A slide-on tool battery docks in a rover's rear bay. This part holds the pack down on its base and shuts three contact blades in. Datum: the base's top face, at the middle of the bay's front wall; x forward, mm.

- The bay is 100 wide and open behind x -89.
- The pack slides forward. Its ribs, 61.4 over, run just below the datum face and stop at x -29. The neck above them is 51.4 wide. The pack's broad underside passes at height 7.3. The pack's maker publishes no sizes, so these are working sizes and the first dock is tried on a pack.
- The blades lie in slots in the base, 0.3 below the datum face, from x -29 forward, and must not lift out.
- The base takes M3 x 8 screws at x -72 and -39, 37 each side of the middle.
- Load: the 0.38 kg pack at ten times its weight, 37 N upward.
- Mud gets in. 100 a year.

The pack must slide in but not lift, so two rails reach over its ribs. They stand 52 mm apart, clear the neck by 0.3 mm a side, and overlap each rib by almost 5 mm. For the last 8 mm at the rear the opening is 62 mm wide, so the ribs can be laid in before the rails take hold, and the rails' ends are chamfered.

In front of x -29 the rails join in a solid bridge. It covers the blades' slots and ties the rails together, so one part does both jobs.

The frame is 7 mm thick, just under the pack. The screws' heads are sunk 4.5 mm deep, clear of it. At 37 N the rails' bending stress is below 1 MPa.

It is printed in ASA with the underside on the bed, which makes the sliding faces the flattest ones and needs no supports. A shallow step along the rails and a small notch in the bridge complete it.

The model, in FreeCAD:

```python
"""Dock frame. Both rails, and the bridge that shuts the blades in."""

import FreeCAD as App
import Part
from FreeCAD import Vector

CAP_HEAD = {2.5: (4.5, 2.5, 2), 3: (5.5, 3, 2.5), 4: (7, 4, 3)}  # ISO 4762
CLEAR = {2.5: 2.9, 3: 3.4, 4: 4.5}
GAP = 0.3  # between printed pieces
CORNER_R = 4
DOCK_L = 89
DOCK_W = 96
RAIL_T = 7
RAIL_GAP, RIB_GAP, TERMINAL_X = 52, 62, -29
RAIL_START = 8 - DOCK_L
RAIL_GRIP = 2.5
RAIL_SCREWS = [(x, y) for x in (-72, -39) for y in (37, -37)]


def block(x0, x1, y0, y1, z0, z1):
    """A box between two corners."""
    corner = Vector(min(x0, x1), min(y0, y1), min(z0, z1))
    return Part.makeBox(abs(x1 - x0), abs(y1 - y0), abs(z1 - z0), corner)


def near(edges, *points):
    """The edges whose middles are nearest to each of the points."""
    return [min(edges, key=lambda e: e.CenterOfMass.distanceToPoint(Vector(*p))) for p in points]


rails = block(-DOCK_L, -GAP, -DOCK_W / 2, DOCK_W / 2, 0, RAIL_T)
corners = [e for e in rails.Edges if e.BoundBox.ZLength > RAIL_T / 2]
rails = rails.makeFillet(CORNER_R - 1, corners)
rails = rails.cut(block(-DOCK_L, TERMINAL_X, -RAIL_GAP / 2, RAIL_GAP / 2, 0, RAIL_T))
rails = rails.cut(block(-DOCK_L, RAIL_START, -RIB_GAP / 2, RIB_GAP / 2, 0, RAIL_T))
rails = rails.makeChamfer(
    2, near(rails.Edges, (RAIL_START, RAIL_GAP / 2, RAIL_T / 2), (RAIL_START, -RAIL_GAP / 2, RAIL_T / 2))
)
# A shallow step along each rail, and a notch in the bridge
rails = rails.cut(block(RAIL_START, TERMINAL_X - 14, -RAIL_GAP / 2 - 4, RAIL_GAP / 2 + 4, RAIL_T - 2, RAIL_T))
rails = rails.cut(block(TERMINAL_X, TERMINAL_X + 8, -3, 3, RAIL_T - 3, RAIL_T))
for x, y in RAIL_SCREWS:
    rails = rails.cut(Part.makeCylinder(CLEAR[3] / 2, RAIL_T, Vector(x, y, 0)))
    rails = rails.cut(Part.makeCylinder(CAP_HEAD[3][0] / 2 + GAP, RAIL_T - RAIL_GRIP, Vector(x, y, RAIL_GRIP)))

result = rails
Part.show(result)
```
